This part carries a probe head's tilting ring and hangs on two rods. Datum: the middle of the roll axis, which runs along y; x along the scan, z up.

- Rods: 5 mm, M3 thread in the end, at x = −19 and 11, y = −19, ending at z = 28. A 7.2 mm spring round each presses down at z = 29.5.
- Ring: outer faces at y = ±33.4, arms 8 mm thick. 7 mm journals run in flanged bushes, 8 mm outside, flange 0.5. Two 3 mm dowels must stop it at about 10°.
- Encoder hanger: lies at z = 32, M3 screws at (−29, −26) and (−29, −34.5).
- Underneath: a terminal block, M2 screws at (1, −31) and (1, −25), and a cable clip, M3 at (−16, 9).
- Actuator cases tilt with the ring, their faces at x = −34 and 24.5. The left one spans y = −15.5 to 6.

Sideways load is 40 N at the axis. Two a year.

Both roll bores must share one line, so plate and cheeks are one piece, milled from aluminium 6061-T6. The bores are made while the block is still solid.

The cheeks start at y = ±34: the ring's face, 0.5 mm of flange and 0.1 mm of play. They are 4 mm thick and 30 mm wide at the root. 40 N over 26 mm gives 1,040 N mm on 80 mm³, or 13 MPa.

The plate is 6 mm thick with its top at z = 32. It spans x = −28.5 to 17.5, so the tilting actuators pass, and an ear at the front left carries the encoder's hanger. Pockets 2.5 mm deep seat the springs. The left rod's seat fits at 5 mm; the right one is 5.4 mm, so that rod can find its own line before its screw is tightened.

The dowels stand in the rear cheek at x = ±5, z = 6.5, and meet the ring's arm at 10.3°.

CAD program (CadQuery, mm):

```python
"""Head yoke."""

import math
import cadquery as cq

FINE = {6: 0.5}
PITCH = {2: 0.4, 3: 0.5, 4: 0.7, 5: 0.8, 8: 1.25, 10: 1.5, **FINE}
CLEAR = {2: 2.4, 3: 3.4, 4: 4.5, 5: 5.5}
RUN_OUT = 3  # pitches drilled past a blind thread
DOWEL_TIGHT = 2.99
POST_X, POST_Y = 15, 19
ROD_D = 5
ROD_SEAT = 4
ROD_SEATS = (ROD_D, ROD_D + 0.4)  # the right rod floats, and finds its own line before its screw is tightened
SPRING_POCKET = 7.8
SPRING_SINK = 2.5
HEAD_Z = 49
GIMBAL_ASIDE, GIMBAL_Z = 4, 17
YOKE_LEFT, YOKE_RIGHT, YOKE_HALF, YOKE_T, YOKE_EAR, YOKE_EAR_Y = -28.5, 17.5, 38, 6, -32.5, -21
YOKE_TOP = HEAD_Z - GIMBAL_Z
CHEEK_HALF, CHEEK_T, CHEEK_TIP_R = 15, 4, 7
CHEEK_LEAN = math.acos(CHEEK_TIP_R / CHEEK_HALF)
CHEEK_TIP = (CHEEK_TIP_R * math.cos(CHEEK_LEAN), -CHEEK_TIP_R * math.sin(CHEEK_LEAN))
WINDOW_X, WINDOW_Y, WINDOW_L, WINDOW_W, WINDOW_R = 2, -5.5, 24, 12, 2.5
YOKE_HOLES, YOKE_HOLE_D = [(-6, 8), (-6, -21)], 4.5
ROD_SPOTS = [(s * POST_X - GIMBAL_ASIDE, -POST_Y) for s in (-1, 1)]
ROLL_BUSH = 8
ROLL_STOP_X, ROLL_STOP_Z = 5, 6.5  # two dowels in the rear cheek, over the ring's arm, end the roll
HANGER_SCREWS = [(-29, -26), (-29, -34.5)]
COAX_CLIP = (-16, 9)  # its screw's tip comes through the yoke
SPLICE_X = 1
SPLICE_Y = -28
SPLICE_THREAD = 3.6
SPLICE_SCREWS = [(0, -3), (0, 3)]

under, inner, corner = YOKE_TOP - YOKE_T, YOKE_HALF - CHEEK_T, YOKE_RIGHT - CHEEK_HALF
left_tip = (-CHEEK_TIP[0], CHEEK_TIP[1])
ear_corner = (YOKE_LEFT, YOKE_EAR_Y + YOKE_LEFT - YOKE_EAR)

plate = (
    cq.Workplane("XY", origin=(0, 0, under))
    .polyline([(YOKE_EAR, -YOKE_HALF), (CHEEK_HALF, -YOKE_HALF), (YOKE_RIGHT, corner - YOKE_HALF), (YOKE_RIGHT, YOKE_HALF - corner),
               (CHEEK_HALF, YOKE_HALF), (YOKE_LEFT, YOKE_HALF), ear_corner, (YOKE_EAR, YOKE_EAR_Y)])
    .close()
    .extrude(YOKE_T)
    .edges("|Z")
    .edges(cq.selectors.NearestToPointSelector((*ear_corner, under + YOKE_T / 2)))
    .fillet(6)
)

cheek = (
    cq.Workplane("XZ", origin=(0, -inner, 0))
    .moveTo(*CHEEK_TIP)
    .lineTo(CHEEK_HALF, 0)
    .lineTo(CHEEK_HALF, under)
    .lineTo(-CHEEK_HALF, under)
    .lineTo(-CHEEK_HALF, 0)
    .lineTo(*left_tip)
    .threePointArc((0, -CHEEK_TIP_R), CHEEK_TIP)
    .close()
    .moveTo(0, 0)
    .circle(ROLL_BUSH / 2)
    .extrude(CHEEK_T)
)

window = (
    cq.Workplane("XY", origin=(WINDOW_X, WINDOW_Y, under))
    .rect(WINDOW_L, WINDOW_W)
    .extrude(YOKE_T)
    .edges("|Z")
    .fillet(WINDOW_R)
)

part = plate.union(cheek).union(cheek.mirror("XZ")).cut(window)

part = (
    part.faces(">Z")
    .workplane(origin=(0, 0, YOKE_TOP))
    .pushPoints(ROD_SPOTS)
    .hole(SPRING_POCKET, SPRING_SINK)
    .pushPoints(YOKE_HOLES)
    .hole(YOKE_HOLE_D, YOKE_T)
    .pushPoints([*HANGER_SCREWS, COAX_CLIP])
    .hole(3, YOKE_T)
)
for spot, seat in zip(ROD_SPOTS, ROD_SEATS):
    part = part.pushPoints([spot]).cboreHole(CLEAR[3], seat, ROD_SEAT, YOKE_T)

for d, depth in [(2, SPLICE_THREAD), (2 - PITCH[2], SPLICE_THREAD + RUN_OUT * PITCH[2])]:
    part = part.cut(
        cq.Workplane("XY", origin=(SPLICE_X, SPLICE_Y, under))
        .pushPoints(SPLICE_SCREWS)
        .circle(d / 2)
        .extrude(depth)
    )

roll_stops = (
    cq.Workplane("XZ", origin=(0, YOKE_HALF, 0))
    .pushPoints([(s * ROLL_STOP_X, ROLL_STOP_Z) for s in (-1, 1)])
    .circle(DOWEL_TIGHT / 2)
    .extrude(CHEEK_T)
)

result = part.cut(roll_stops)
```
